Cools the mains-side power devices of a fan-blown converter. In mm: y along the air from a line on the upright board, u out from the board, v up from the case's floor.

- Room: y 0 to 137; u to the cover at 51.2; other parts start at v 37.
- Devices stand on the board, backs at v 25, on M3 screws. At u 27.1: y 12, 32, 54, 74, packages reaching u 31.6. At u 20.6: y 88.5 and 110.
- Board screws M3: v 9.5, y 10 and 120. Floor screws M3: u 15.4, y 22 and 120.
- Heat 41 W, air averaging 60 °C; stay below 100 °C.
- Leave no open lane beside the fins.
- 20,000 a year.

Every feature except the holes runs along the air, so this is a 6063 extrusion, sawn to 126 mm, drilled and tapped.

A 5 mm spine carries the devices, with its face at v 25. Two 6 mm ribs stand on the floor; the one at u 15.4 is tapped 6.5 mm deep for the floor screws. Four fins, 1.5 mm thick, hang between and beside them. Their spacing is uneven so that the device screws' holes, which pass right through the spine, come out in the gaps. Four shorter fins, 8 mm high, rise on the device side from u 32, just past the tallest package. A foot reaches the board for its two screws.

The section ends at u 49.25, about 2 mm from the cover, so little air escapes beside it. Its wetted surface is about 0.046 m². To stay below 100 °C it needs 41 / (0.046 x 40) = 22 W/m²K, which has to be measured with the real fan.

CAD program (FreeCAD, mm):

```python
"""Primary heat sink.

X is the brief's u and Y its v. Z runs against the air, from 0 at the brief's y 128 to 126 at its y 2.
The y values in the tables below are the product's: the brief's plus 66.
"""

import FreeCAD as App
import Part
from FreeCAD import Vector

WIDTH = 60
SIDE = WIDTH / 2
STANDOFF_L = 6
M3 = 3
PCB = 1.6
BOARD_X = -SIDE + STANDOFF_L
DECK = BOARD_X + PCB
RIB_X, RIB, SPINE_V, SPINE_U, FIN, FIN_TIP = (-7, 16.5), 6, (20, 25), (4, 49.25), 1.5, 1.6
FINS, INNER_FINS, INNER_FIN, FOOT_V, FOOT_W = (7.75, 24, 30.3, 48.5), (33, 38.2, 43.3, 48.5), 8, 9.5, 7
DEVICE_U = 20.6
TALL_U = 27.1
TAP_DRILL = 2.5
TAP_DEPTH = 6.5
DRILL_DEPTH = 8.5
PRIMARY_Y = (68, 194)
FLOOR_SCREWS = [(RIB_X[0], 88), (RIB_X[0], 186)]  # far from the right wall, where the floor gives
PRIMARY_FEET = (76, 186)
GBJ, TO220 = (30, 20, 4.6, 9, 3.6, 3), (10, 15, 4.5, 2.8, 1.3, 3)
TO3PF = (15.5, 26.5, 5.5, 4.5, 3, 3.3)  # moulded all round, so that the 403 V link has no bare tab near the earthed sink or its screws
PACKAGES = {"MOSFET": TO3PF, "Boost diode": TO3PF, "Bridge": GBJ, "Thermostat": TO220}
PLACES = {  # piece, y
    "Q1": ("MOSFET", 140), "Q2": ("MOSFET", 98), "Q3": ("MOSFET", 78),
    "D1": ("Bridge", 176), "D2": ("Boost diode", 120),
    "SW2": ("Thermostat", 154.5),
}
PRIMARY = ["Q1", "Q2", "Q3", "D2", "D1", "SW2"]


def screw_height(piece):
    return TALL_U if PACKAGES[piece] == TO3PF else DEVICE_U


def sink_body(length):
    spine = Part.makeBox(
        SPINE_U[1] - SPINE_U[0], SPINE_V[1] - SPINE_V[0], length, Vector(SPINE_U[0], SPINE_V[0], 0)
    )
    ribs = [Part.makeBox(RIB, SPINE_V[0], length, Vector(x - DECK - RIB / 2, 0, 0)) for x in RIB_X]
    fins = [
        Part.makeBox(FIN, SPINE_V[0] - FIN_TIP, length, Vector(u - FIN / 2, FIN_TIP, 0))
        for u in FINS
    ]
    inner_fins = [
        Part.makeBox(FIN, INNER_FIN, length, Vector(u - FIN / 2, SPINE_V[1], 0))
        for u in INNER_FINS
    ]
    foot = Part.makeBox(FINS[0], FOOT_W, length, Vector(0, FOOT_V - FOOT_W / 2, 0))
    body = spine.multiFuse(ribs + fins + inner_fins + [foot]).removeSplitter()
    upright = [edge for edge in body.Edges if edge.BoundBox.ZLength > length / 2]
    return body.makeFillet(0.5, upright)


def sink_holes(along, refs, wall_screws, feet):
    """Tapped holes; along turns the product's y into the sink's z."""
    across = Vector(0, 1, 0)
    devices = [
        Part.makeCylinder(
            M3 / 2,
            SPINE_V[1] - SPINE_V[0],
            Vector(screw_height(PLACES[ref][0]), SPINE_V[0], along(PLACES[ref][1])),
            across,
        )
        for ref in refs
    ]
    foot_holes = [
        Part.makeCylinder(M3 / 2, FINS[0] + FIN / 2, Vector(0, FOOT_V, along(y)), Vector(1, 0, 0))
        for y in feet
    ]
    wall_points = [Vector(x - DECK, 0, along(y)) for x, y in wall_screws]
    threads = [Part.makeCylinder(M3 / 2, TAP_DEPTH, point, across) for point in wall_points]
    drills = [Part.makeCylinder(TAP_DRILL / 2, DRILL_DEPTH, point, across) for point in wall_points]
    return devices + foot_holes + threads + drills


span = PRIMARY_Y
holes = sink_holes(lambda y: PRIMARY_Y[1] - y, PRIMARY, FLOOR_SCREWS, PRIMARY_FEET)

sink = sink_body(span[1] - span[0])
for hole in holes:
    sink = sink.cut(hole)

result = sink
Part.show(result)
```
